Design one arm that serves all four corners of a quadcopter; 2,000 a year.

Measure along its axis from the frame's centre, in mm. The motor's centre is at 112.5. The motor is up to 30 across, has four M3 screws on a 16 mm circle and a 5.5 mm shaft clip, and should not hit the ground first in a fall along the arm. Flat plates clamp the root from above and below with M3 screws at (34.8, 0) and (7.57, 0.75). Keys and M3 screws also pass at (14.0, 1.7) and (21.4, 2.6).

The neighbouring roots begin at the frame's centre lines, which cross the axis at −38 and +52 degrees. A 5.7 mm screw head sits beside the arm at (28.6, 11.9).

The motor pulls 15 N. A landing puts 150 N on the tip, upwards or sideways, 19 beyond the motor. With 40 g of motor and propeller the arm must ring above 150 Hz. Expect grit and wet grass.

Stiffness at low mass points to carbon laminate with fibres along the arm. At 5 mm thick it lifts 0.28 mm under 15 N and rings near 185 Hz with 40 g; 4 mm would give about 132 Hz.

The arm is 16 mm wide at the outer screw, which leaves 12.8 mm beside the hole. The landing gives 150 × 96.7 / 53 mm³, about 275 MPa against 600 MPa. From there it tapers to the motor pad. The tip stands 19.5 mm beyond the motor's centre, 4.5 mm past the largest motor.

The root is cut along both centre lines, 0.05 mm short of each, so neighbours bear on one another in a sideways knock. Turned over, the same outline fits the opposite hand. For that reason the clamp holes and root edges have lead-ins on both faces.

It is routed from sheet, which is turned once; no moulds are needed.

CAD program (CadQuery, mm):

```python
"""Arm. One outline for all four; two are turned over."""

import math
import cadquery as cq


def polar(radius, angle):
    return radius * math.cos(math.radians(angle)), radius * math.sin(math.radians(angle))


ARM_T = 5
M3_HOLE = 3.2
HOLE_MOUTH = 3.8
WHEELBASE, ARM_ANGLE = 225, 38
MOTOR_R = WHEELBASE / 2
OUTER_SCREW, INNER_SCREW = polar(34.8, ARM_ANGLE), (5.5, 5.25)
BOARD_SQUARES = (30.5, 20)  # the two standard M3 flight-stack squares about the frame's centre; one corner of each falls on this arm
KEY_HOLE = 3.6  # passes a hex key at the smaller square and a stack's own M3 screw at the larger
MOTOR_PCD, MOTOR_BORE = 16, 6.3  # the standard 16 x 16 M3 seat of 22xx and 23xx motors
ARM_HALF_W, ARM_TAPER = 9.15, 1.9  # half its width at the frame's middle; degrees a side
ARM_NECK_X, ARM_NECK_R = MOTOR_R - 16.5, 30
ARM_PAD = [(MOTOR_R - 5.6, 11.5, 5), (MOTOR_R + 0.4, 8.5, 4.5), (MOTOR_R + 5.4, 10.9, 5), (MOTOR_R + 12, 7.3, 40), (MOTOR_R + 23.2, 0, 4.5)]
ARM_EYE = [(MOTOR_R + 8.6, 2.3, 1.9), (MOTOR_R + 12.2, 1.8, 4), (MOTOR_R + 15.6, 0, 1.2)]
ROOT_PLAY, ROOT_CORNER_R = 0.05, 1.5  # each root stops this short of both centre lines; a knock closes the gap and the neighbours bear
ROOT_LEAD_IN = 0.8  # on both faces of the root, which slides in between the two plates that clamp it


def both_edges(half):
    """A closed outline from its half on +y."""
    return half + [(x, -y, r) for x, y, r in reversed(half) if y]


def outline(corners):
    """A closed wire of straight edges, each corner rounded by its radius."""
    points, arcs = [cq.Vector(x, y) for x, y, _ in corners], []
    for k, (point, (_, _, radius)) in enumerate(zip(points, corners)):
        before, after = (point - points[k - 1]).normalized(), (points[(k + 1) % len(points)] - point).normalized()
        setback = radius * math.tan(before.getAngle(after) / 2)
        arcs.append((point - before * setback, point + after * setback))
    wire = cq.Workplane("XY").moveTo(arcs[-1][1].x, arcs[-1][1].y)
    for start, end in arcs:
        wire = wire.lineTo(start.x, start.y).tangentArcPoint((end.x, end.y), relative=False)
    return wire.close()


def on_arm(x, y):
    """A place on the frame, in the coordinates of the rear arm on +x."""
    c, s = polar(1, ARM_ANGLE)
    return x * c + y * s, y * c - x * s


def arm_edge(side):
    """That arm's edge toward the tail (side 1) or the waist (side -1), as a point and a slope in the frame."""
    return *polar(ARM_HALF_W, ARM_ANGLE + side * 90), math.tan(math.radians(ARM_ANGLE - side * ARM_TAPER))


x, y, slope = arm_edge(1)
tail_side = (ROOT_PLAY, y + (ROOT_PLAY - x) * slope)
x, y, slope = arm_edge(-1)
waist_side = (x + (ROOT_PLAY - y) / slope, ROOT_PLAY)
root = [(*on_arm(x, y), ROOT_CORNER_R) for x, y in (waist_side, (ROOT_PLAY, ROOT_PLAY), tail_side)]
neck = (ARM_NECK_X, ARM_HALF_W - ARM_NECK_X * math.tan(math.radians(ARM_TAPER)), ARM_NECK_R)
screws = [on_arm(*OUTER_SCREW), on_arm(*INNER_SCREW)]

arm = (
    outline(root + both_edges([neck, *ARM_PAD])).extrude(ARM_T)
    .cut(outline(both_edges(ARM_EYE)).extrude(ARM_T))
)
arm = (
    arm.faces(">Z").workplane(origin=(MOTOR_R, 0, 0))
    .hole(MOTOR_BORE)
    .faces(">Z").workplane(origin=(MOTOR_R, 0, 0))
    .polarArray(MOTOR_PCD / 2, 45, 360, 4)
    .hole(M3_HOLE)
)
arm = (
    arm.faces(">Z").workplane(origin=(0, 0, 0))
    .pushPoints(screws)
    .cskHole(M3_HOLE, HOLE_MOUTH, 90)
    # Seen from underneath, y runs the other way
    .faces("<Z").workplane(origin=(0, 0, 0))
    .pushPoints([(x, -y) for x, y in screws])
    .cskHole(M3_HOLE, HOLE_MOUTH, 90)
)
arm = (
    arm.faces(">Z").workplane(origin=(0, 0, 0))
    .pushPoints([on_arm(side / 2, side / 2) for side in BOARD_SQUARES])
    .hole(KEY_HOLE)
)
# Lead-ins along the root's two flanks
for flank in ("XZ", "YZ"):
    lead_in = (
        cq.Workplane(flank)
        .pushPoints([(ROOT_PLAY, 0), (ROOT_PLAY, ARM_T)])
        .polygon(4, 2 * ROOT_LEAD_IN)
        .extrude(2 * ARM_HALF_W, both=True)
        .rotate((0, 0, 0), (0, 0, 1), -ARM_ANGLE)
    )
    arm = arm.cut(lead_in)

result = arm
```
